Floor of a low warehouse robot that carries 600 kg racks; the steel frame is built on it. 500 a year, indoors. Datum: plate centre, mm.
- Two cross channels: outer faces x = ±268 and ±412, walls 4 to 5 thick, 40 mm tabs at y = ±120.
- Side webs, 5 thick, from y = ±258 outward: 40 mm tabs at x = ±150.
- Ribs, 4 thick, at x = ±61 and ±149: 40 mm tabs at y = ±228. The plate is their beams' lower flange.
- Castors sweep ⌀129 at (±340, ±224). The rear pair, at x = 340, rocks with the drive wheels, which shifts its sweep by up to 1.4 toward -x. Drive wheels fill |x| < 82 outside |y| = 270. A camera looks down at the centre, ⌀70.
- Covers inside: x = ±472, y = ±362, narrowing 3° beyond x = ±278. Their lower edges turn in to x = ±455, y = ±345, 2 below the plate.
- Threads: M8 (114; −107, −29). M6 (±426, ±295), (154, 206; ±311), (170, 250; −68, −112). M5 (±444, ±255), (±246, ±334), (201, 255; 110, 160, 210), (184; 50, 74), (−238, 124), (−216, −108). M4 (−182; −226, −104), (172; 129, 191).

The plate has to locate every piece welded to it, work as a beam flange and hold threads, so I use 6 mm S355. That gives an M6 screw one diameter of thread without nuts underneath.

It's laser-cut flat, 904 × 684 mm, which leaves 20 mm to the covers' upright walls and 3 mm, seen from above, to their turned-in lower edges. The ends narrow as the covers do. All tab slots are 6 mm wide and 0.2 mm longer than their tabs. Each tab lies against one side of its slot, so one slot width serves 4 and 5 mm walls.

The castor holes are 134 mm across, 2.5 mm clear of the sweep all round; the rear pair keeps 1.1 mm when it rocks. The wheel notches are 190 mm long, 13 mm clear at each end. The camera's hole is 84 mm. Two 104 × 270 mm openings lie under the channels.

Threads are cut in a jig and countersunk from below. The outline and openings are broken 0.4 mm on both faces, because powder coat thins on a sharp edge. Coating follows welding.

The part in CadQuery (millimetres):

```python
"""Base plate."""

import math
import cadquery as cq

LENGTH, WIDTH = 950, 730
SHELL_WALL = 3
SEAM_X = 278
CAP_DRAFT = 3  # the caps narrow toward their ends
EDGE_BREAK = 0.4
THREAD_BREAK = 0.25
BRACKET_HOLE = 28
END_BRACKET_Y, LOW_BRACKET_X = 255, 246
LONG_POST_XY = (426, 295)
PLATE_T, RIB_T, BASE_T, BASE, BASE_R = 5, 4, 6, (904, 684), 66
CAMERA_HOLE_D, CASTOR_HOLE_D, WHEEL_NOTCH_W = 84, 134, 190
BRIDGE_X = 340
BRIDGE_W = 144
SPAR_Y = 258
FENDER_Y = BASE[1] / 2
TAB_L = 40
TAB_PLAY = 0.2
TAB_SLOT_W = 6
BRIDGE_TAB_Y = 120
SPAR_TAB_X = 150
RIB_TAB_Y = 228
CASTOR_Y = 224
BEAM_W = 88
BED_WINDOW_X = 114
PIVOT_X = 180
PIVOT_BOLTS = 52
PIVOT_BOLT_Y = 311
LIFT_R = 210
LIFT_DRIVE_XY = (210, -68)
IDLER_SPREAD = 78
DRIVE_PLATE_BOLTS = [(x, y) for x in (-40, 40) for y in (0, -44)]
LIMIT_Y = 62
LIMIT_X = 168
CONTACTOR_X, CONTACTOR_YS, CONTACTOR_BOLTS = 228, (110, 160, 210), 54
BRAKE_RESISTOR, BRAKE_RESISTOR_XY, PRECHARGE_RESISTOR, PRECHARGE_XY, RESISTOR_EAR = (40, 110, 20), (-182, -165), (22, 50, 16), (172, 160), 12
HOLDER_XYS = [(-88, -120), (-88, 120), (-238, 124), (-216, -108)]
SIDES = (-1, 1)
UNDERSIDE = cq.Plane(origin=(0, 0, 0), xDir=(1, 0, 0), normal=(0, 0, -1))


def corners(dx, dy, about=(0, 0)):
    return [(about[0] + i * dx / 2, about[1] + j * dy / 2) for i in SIDES for j in SIDES]


def from_below(points):
    return [(x, -y) for x, y in points]


def cap_half_width(x):
    return WIDTH / 2 - (x - SEAM_X) * math.tan(math.radians(CAP_DRAFT))


CASTOR_XYS = corners(2 * BRIDGE_X, 2 * CASTOR_Y)
BEAM_X = LIFT_R / 2
RIB_XS = [e * BEAM_X + s * BEAM_W / 2 for e in SIDES for s in SIDES]
IDLER_XYS = [(BED_WINDOW_X, LIFT_DRIVE_XY[1] + s * IDLER_SPREAD / 2) for s in SIDES]
DRIVE_STAND_XYS = [(LIFT_DRIVE_XY[0] + x, LIFT_DRIVE_XY[1] + y) for x, y in DRIVE_PLATE_BOLTS]
LIMIT_HOLES = [(LIMIT_X + 16, LIMIT_Y + s * 12) for s in SIDES]
CONTACTOR_HOLES = [(CONTACTOR_X + s * CONTACTOR_BOLTS / 2, y) for y in CONTACTOR_YS for s in SIDES]
RESISTOR_HOLES = [(x, y + s * (size[1] + RESISTOR_EAR) / 2) for size, (x, y) in ((BRAKE_RESISTOR, BRAKE_RESISTOR_XY), (PRECHARGE_RESISTOR, PRECHARGE_XY)) for s in SIDES]
PIVOT_FOOT_HOLES = [(PIVOT_X + i * PIVOT_BOLTS / 2, s * PIVOT_BOLT_Y) for s in SIDES for i in SIDES]
LONG_POST_XYS = corners(*(2 * v for v in LONG_POST_XY))
INNER_X, INNER_Y = LENGTH / 2 - SHELL_WALL, WIDTH / 2 - SHELL_WALL
LOW_BRACKET_XYS = corners(2 * (INNER_X - BRACKET_HOLE), 2 * END_BRACKET_Y) + corners(2 * LOW_BRACKET_X, 2 * (INNER_Y - BRACKET_HOLE))
BASE_TAPS = {4: RESISTOR_HOLES, 5: LOW_BRACKET_XYS + CONTACTOR_HOLES + LIMIT_HOLES + HOLDER_XYS[2:], 6: DRIVE_STAND_XYS + PIVOT_FOOT_HOLES + LONG_POST_XYS, 8: IDLER_XYS}


def rounded_blocks(points, length, width, radius):
    return cq.Workplane("XY").pushPoints(points).rect(length, width).extrude(BASE_T).edges("|Z").fillet(radius)


def base_blank():
    """Its ends narrow as the caps do. Each tab of the bridges, spars and ribs lies against one side of its slot."""
    end_x = BASE[0] / 2
    end_y = FENDER_Y - WIDTH / 2 + cap_half_width(end_x)
    wall_xs = [e * BRIDGE_X + s * (BRIDGE_W + TAB_PLAY - TAB_SLOT_W) / 2 for e in SIDES for s in SIDES]
    side = [(-end_x, end_y), (-SEAM_X, FENDER_Y), (SEAM_X, FENDER_Y), (end_x, end_y)]
    notches = rounded_blocks([(0, s * FENDER_Y) for s in SIDES], WHEEL_NOTCH_W, 2 * (FENDER_Y - SPAR_Y - PLATE_T + 3), 24)
    windows = rounded_blocks([(e * BRIDGE_X, 0) for e in SIDES], 104, 270, 20)
    bridge_slots = [(x, s * BRIDGE_TAB_Y) for x in wall_xs for s in SIDES]
    spar_slots = corners(2 * SPAR_TAB_X, 2 * SPAR_Y - TAB_PLAY + TAB_SLOT_W)
    rib_slots = [(x + math.copysign(TAB_SLOT_W - RIB_T - TAB_PLAY, x) / 2, s * RIB_TAB_Y) for x in RIB_XS for s in SIDES]
    return (
        cq.Workplane("XY")
        .polyline([(x, -y) for x, y in side] + side[::-1])
        .close()
        .extrude(BASE_T)
        .edges("|Z")
        .edges("<X or >X")
        .fillet(BASE_R)
        .cut(notches)
        .cut(windows)
        .pushPoints(bridge_slots + rib_slots)
        .rect(TAB_SLOT_W, TAB_L + TAB_PLAY)
        .cutBlind(BASE_T)
        .pushPoints(spar_slots)
        .rect(TAB_L + TAB_PLAY, TAB_SLOT_W)
        .cutBlind(BASE_T)
        .pushPoints([(0, 0)])
        .circle(CAMERA_HOLE_D / 2)
        .cutBlind(BASE_T)
        .pushPoints(CASTOR_XYS)
        .circle(CASTOR_HOLE_D / 2)
        .cutBlind(BASE_T)
    )


# The outline, openings and slots are broken on both faces; the screw holes only get a lead-in from below.
part = base_blank().faces("|Z").edges().chamfer(EDGE_BREAK)
for d, points in BASE_TAPS.items():
    part = (
        part.copyWorkplane(cq.Workplane(UNDERSIDE))
        .pushPoints(from_below(points))
        .cskHole(d, d + 2 * THREAD_BREAK, 90)
    )

result = part
```
